The head of our toy robot is split down the middle, and a speaker lies under its crown. I want a cap that covers the seam there and lets the sound out. It must push on by hand and stay on.

Datum: the top of the crown, on the seam.
- Crown: nearly flat from side to side. It falls about 4 mm by 26 forward and about 3 by 21 back.
- Opening: 7.7 across the seam and 3.6 long, centred 6.4 back. Each half has a ledge at the opening's outer edge, whose underside is 4.4 below the datum.
- Speaker: its face is 7.5 below the datum, and nothing may touch it.

The cap will be knocked when the toy falls over. It is needed once per robot, 100,000 a year.

Two hooks point outward and catch under the ledges, one in each half, so the cap holds without a screw. Each hook is about 6 long and 1.15 thick, with a barb that overlaps its ledge by 0.35. Going in, it strains by 1.5 x 0.35 x 1.15/6² = 1.7 %, which ABS stands. The tips end 6.0 below the crown, 1.5 short of the speaker.

The cap is a low shell. It is about 46 long, up to 24 wide and 4 high over the crown. Its walls and the roof ahead of the dish are about 1.5 thick, and up to 1.8 in the back corners. The hollow has an outline of its own for this. The outside's outline, drawn in by 3 at each end and lowered by 2.55, would leave about 2.5 at the sides, 3.4 at the front and 3.9 at the back; ABS that thick cools slowly and sinks, which would show on the outside. Under the dish, where the hooks hang, the roof slopes with it and is 1.75 thick. Only a narrow rim beside and behind the dish reaches about 2.5, and a slight sink mark may remain there. The cap's rim is cut to the crown's shape with 0.08 of clearance, so it sits without a visible gap. A shallow dish marks the top.

It is injection moulded. Blades of the mould reach through the roof to form the upper, catching faces of the barbs, which avoids slides. They leave two slots, and the speaker sounds through these. The hooks' flanks taper by 3°, because the blades shut against the core there.

The part in build123d (millimetres):

```python
"""Top cap. The top of the crown, on the seam, is at (0, 0, 156); -y is forward and z is up.

Each hook is 6 long and 1.15 thick, and bends 0.35: a strain of 1.7 %.
"""

import functools
from math import cos, hypot, radians, sin, tan
from build123d import *

Z = Vector(0, 0, 1)
CUT, KEEP = Mode.SUBTRACT, Mode.INTERSECT
DRAFT = 0.6
SHUT_OFF = 3  # the lean of an opening's edge where the mould's halves shut on each other
SHUT_LEAN = tan(radians(SHUT_OFF))
WALL = 1.5
FACE_Y, FACE_Z, FACE_TILT = -35, 121.4, 3
HEAD_ROWS = [
    (FACE_Y, 37.7, 97.2, 145.7, FACE_Z, 3.2, 3.2, 1),
    (-34.7, 38.6, 96.5, 146.6, FACE_Z, 3.2, 3.2, 1),
    (-33.9, 39.5, 95.9, 147.6, FACE_Z, 3.2, 3.2, 1),
    (-32.4, 40.3, 95.6, 148.7, FACE_Z, 3.15, 3.2, 1),
    (-29.5, 41.2, 95.5, 150.2, 121.2, 3.05, 3.2, 0.9),
    (-25, 42.2, 95.5, 152, 121, 2.9, 3.2, 0.7),
    (-18, 43.3, 95.5, 154, 120.7, 2.7, 3.1, 0.4),
    (-9, 44, 95.5, 155.4, 120.5, 2.55, 3, 0.1),
    (0, 43.7, 95.7, 156, 120.7, 2.45, 2.9, 0),
    (9, 42.3, 96.5, 155.8, 121.4, 2.4, 2.75, 0),
    (17.5, 39.3, 98.5, 154.3, 122.5, 2.35, 2.6, 0),
    (25, 34.5, 101.7, 151.3, 123.8, 2.3, 2.45, 0),
    (31, 28.1, 106.3, 146.8, 125, 2.2, 2.3, 0),
    (35.3, 20.3, 112, 140.8, 126, 2.1, 2.1, 0),
    (37.7, 13, 117.5, 135.5, 126.5, 2, 2, 0),
    (38.9, 5, 123, 130, 126.5, 2, 2, 0),
]
CAP_Y, CAP_TOP, CAP_DISH, DISH_SLOPE = 4, 160, 14, 6
CAP_ROWS = [(149, -26, 20.8, 9, 14.3), (153.5, -25.5, 20.4, 8.7, 14), (156.3, -22.5, 19.8, 8.2, 13.5), (158.3, -16.5, 18.4, 7.6, 12.3), (159.5, -10.5, 16.2, 7.2, 10.6), (CAP_TOP, -5.5, 13.8, 7, 8.8)]  # z, front, back, half widths
ROOM_ROWS = [(148, -24.5, 19.4, 7.6, 12.7), (152.7, -24.2, 19, 7.4, 12.5), (155, -21.7, 18.6, 7.2, 12.1), (156.85, -16.1, 17.7, 7.1, 11.3), (158, -10.3, 15.9, 6.9, 10), (CAP_TOP - WALL, -5.4, 13.6, 6.8, 8.6)]  # the hollow, a wall's thickness inside, square to the surface
CAP_HOOK = (3.8, CAP_Y + 2.4, 1.7, 151.6)  # x, y, half width, height of the catch
BARB = 0.4


def peg(start, way, d, length, draft=DRAFT, mode=Mode.ADD):
    """A round boss or pin, d across at its start, that narrows by the draft."""
    plane, end = Plane(start, z_dir=way), d - 2 * length * tan(radians(draft))
    add(Solid.make_cone(d / 2, end / 2, length, plane) if draft else Solid.make_cylinder(d / 2, length, plane), mode=mode)


def bore(start, way, d, length, draft=0):
    peg(start, way, d, length, draft, CUT)


def outline(corners, r=0):
    """A flat face through the corners, which are rounded by r."""
    area = sum(a[0] * b[1] - a[1] * b[0] for a, b in zip(corners, corners[1:] + corners[:1]))
    face = Face(Wire.make_polygon(corners if area > 0 else corners[::-1]))
    return face.fillet_2d(r, face.vertices()) if r else face


def pad(plane, corners, depth, draft=0, r=0, mode=Mode.ADD):
    """An outline on the plane, extruded to either side of it with draft."""
    face = plane * (outline(corners, r) if isinstance(corners, list) else corners)
    extrude(face if face.normal_at().dot(plane.z_dir) * depth > 0 else -face, abs(depth), taper=draft, mode=mode)


def slab(corners, half, r=0, mode=Mode.ADD):
    """An outline in x and z, extruded half to each side."""
    pad(Plane.XZ.offset(-half), corners, 2 * half, 0, r, mode)


def at_x(x, turn=0):
    return Plane(Rot(0, 0, turn) * Plane.YZ.offset(x).location)


def full(angle, n):
    """A point of the unit superellipse of fullness n."""
    c, s = cos(radians(angle)), sin(radians(angle))
    r = (abs(c) ** n + abs(s) ** n) ** (-1 / n)
    return r * c, r * s


def cap_body(rows):
    """The cap's outside or its hollow, lofted through the rows."""
    sections = []
    for z, front, back, nose, tail in rows:
        points = [(u * (nose + (tail - nose) * (v + 1) / 2), (front + back) / 2 + v * (back - front) / 2, z) for u, v in (full(k * 15 + 90, 3.6) for k in range(24))]
        sections.append(Wire([Edge.make_spline(points, periodic=True, parameters=list(range(25)))]))
    return Solid.make_loft(sections)


@functools.cache
def head_crown():
    """The top of the head, a hair larger, on which the cap lies."""
    rows, sections = [r for r in HEAD_ROWS if -30 <= r[0] <= 25], []
    for y, half, _, top, mid, n, _, tilt in rows:
        heights = [(x, mid + (1 - (abs(x) / half) ** n) ** (1 / n) * (top - mid - 0.015 * hypot(x, 2)) + 0.08) for x in range(-18, 19, 3)]
        points = [Vector(x, y - tilt * (z - FACE_Z) * tan(radians(FACE_TILT)), z) for x, z in [*heights, (18, 140), (-18, 140)]]
        sections.append(Wire([Edge.make_spline(points[:-2], parameters=list(range(13))), *Wire.make_polygon([*points[-3:], points[0]], close=False).edges()]))
    return Solid.make_loft(sections)


def between_hook_flanks(gap=0.0):
    """Keeps what lies within the width of the cap's hooks, which tapers as the mould's blades do."""
    _, y, half, _ = CAP_HOOK
    top = max(row[3] for row in HEAD_ROWS)
    pad(at_x(-8), [(y + side * (half + gap + rise * SHUT_LEAN), top + rise) for side, rise in ((-1, -8), (1, -8), (1, 12), (-1, 12))], 16, mode=KEEP)


def hook_ways():
    """The blades that form the barbs; they leave two sound slots."""
    reach, _, _, catch = CAP_HOOK
    with BuildPart() as ways:
        for side in (-1, 1):
            slab([(side * x, z) for x, z in ((reach - 0.06, catch - 0.05), (reach + 0.85, catch - 0.05), (reach + 0.85 + 15 * SHUT_LEAN, catch + 15), (reach - 0.06, catch + 15))], 20)
        between_hook_flanks(0.02)
    return ways.part


reach, _, _, catch = CAP_HOOK
with BuildPart() as hooks:
    for side in (-1, 1):
        hook = [(reach - 1.25, 158), (reach - 1.1, catch - 1.6), (reach - 0.2, catch - 1.6), (reach + BARB, catch - 0.45), (reach + BARB, catch - 0.05), (reach, catch - 0.05), (reach - 0.06, 158)]
        slab([(side * x, z) for x, z in hook], 20)
    between_hook_flanks()
with BuildPart() as room:
    add(cap_body(ROOM_ROWS))
    bore((0, CAP_Y - 1, CAP_TOP - 2.2), Z.rotate(Axis.X, -DISH_SLOPE), 18.6, 3)  # leaves a roof of 1.75 under the dish, for the hooks
with BuildPart() as cap:
    add(cap_body(CAP_ROWS))
    add(room.part, mode=CUT)
    add(head_crown(), mode=CUT)
    bore((0, CAP_Y, CAP_TOP - 0.55), Z.rotate(Axis.X, -DISH_SLOPE), CAP_DISH - 0.4, 2, -15)  # the dish fades out toward the front
    add(hook_ways(), mode=CUT)
    add(hooks.part)

result = cap.part
```
